Four motor leads pass through the side of a rear end cap here. The part guides them and shields their solder joints. Heights count from the steel stack's top face; distances out count from the shaft's axis.

- It stands on the stack, in a cap window that is open downward. Within the wall the window is cast to the part's outline, with 0.1 mm of play above, and at each side 0.1 mm at the roof, which the casting's 1° of draft widens to 0.2 mm at the stack. The wall's outer face is 14 mm out.
- A circuit board 0.8 mm thick, underside at 3.7 mm, ends in a tab 12.6 mm wide that reaches 14.5 mm out.
- Leads: 1.2 mm thick, at 2.2 mm height, 3 and 5 mm either side of the middle. Their joints are 13.1 mm out, on the board.
- A 20 N outward tug must not pull the part from the cap.
- It may stand up to 21 mm out and 7 mm high.
- Needed: 5,000 a year, fitted by hand, from a tool without side slides.

The tug decides the shape. The back of the bush widens by 0.8 mm on each side into a dovetail within the cap's wall. Over its 5.9 mm height, less the play, that gives about 8 mm² of hold, so 20 N means roughly 2.5 MPa, which is little for PA6. The stack below and the window's roof above shut it in, and no screw or glue is needed.

A pocket 11.8 mm wide, open at the back, covers the solder joints. Two grooves beside it take the edges of the board's tab, with 0.1 mm of room in thickness. The tab ends against the grooves' floor.

Four 1.2 mm ways lead straight outward. Pocket, grooves and ways all run along the leads, so the moulding draws in that one direction. Outside the wall the bush is 14 mm wide, reaches 16.8 mm from the axis and has 1° of draft.

CAD program (CadQuery, mm):

```python
"""Lead bush. Stands on the stack at z = 0. It holds the board's tab in two grooves, and covers the leads' solder joints."""

import cadquery as cq

LEAD_IN = 0.3
FRAME = 28
FRONT_CAP_H = 7.5
OUTER_DRAFT = 1
SHEET, STATOR_SHEETS = 0.5, 33
STACK_H = SHEET * STATOR_SHEETS
STACK_TOP_Z = FRONT_CAP_H + STACK_H
REST_H = 3.7
BOARD_T = 0.8
BOARD_TAB_W = 12.6
BOARD_TAB_X = -14.5
BUSH_W, BUSH_X, BUSH_LOW_Z, BUSH_TOP_Z, BUSH_EDGE_R = 14, -16.8, 24.5, 30.4, 0.3
BUSH_BACK_X, BUSH_NECK_H, BUSH_DOVETAIL, BUSH_PLAY = -12.4, 5.9, 0.8, 0.1  # its dovetail lies in the rear cap's window
POCKET_W, POCKET_FROM, POCKET_TO = 11.8, 1.2, 5.1  # room in the bush for the leads' solder joints, above the stack
WAY_YS, WAY_Z = (-5, -3, 3, 5), 26.2
LEAD_D = 1.2


def dovetail(front, play=0):
    """The lead bush seen from above, from x = front to its back."""
    half, back = BUSH_W / 2 + play, BUSH_BACK_X + play
    side = [(front, half), (BUSH_BACK_X - BUSH_DOVETAIL, half), (BUSH_BACK_X - LEAD_IN, half + BUSH_DOVETAIL), (back, half + BUSH_DOVETAIL)]
    return [(x, -y) for x, y in side] + side[::-1]


low, top, depth = BUSH_LOW_Z - STACK_TOP_Z, BUSH_TOP_Z - STACK_TOP_Z, BUSH_BACK_X - BOARD_TAB_X

bush = (
    cq.Workplane("ZY", origin=(-FRAME / 2, 0, (low + top) / 2))
    .rect(top - low, BUSH_W)
    .extrude(-FRAME / 2 - BUSH_X, taper=OUTER_DRAFT)
    .faces("<X")
    .edges()
    .fillet(BUSH_EDGE_R)
)
neck = cq.Workplane("XY").polyline(dovetail(-FRAME / 2)).close().extrude(BUSH_NECK_H)
pocket = (
    cq.Workplane("YZ", origin=(BUSH_BACK_X, 0, (POCKET_FROM + POCKET_TO) / 2))
    .rect(POCKET_W, POCKET_TO - POCKET_FROM)
    .extrude(-depth)
    .edges("|X")
    .fillet(BUSH_EDGE_R)
)
grooves = (
    cq.Workplane("YZ", origin=(BUSH_BACK_X, 0, REST_H + BOARD_T / 2))
    .rect(BOARD_TAB_W + 2 * BUSH_PLAY, BOARD_T + BUSH_PLAY)
    .extrude(-depth)
)

result = (
    bush.union(neck)
    .cut(pocket)
    .cut(grooves)
    .copyWorkplane(cq.Workplane("YZ", origin=(BUSH_BACK_X, 0, 0)))
    .pushPoints([(y, WAY_Z - STACK_TOP_Z) for y in WAY_YS])
    .hole(LEAD_D)
)
```
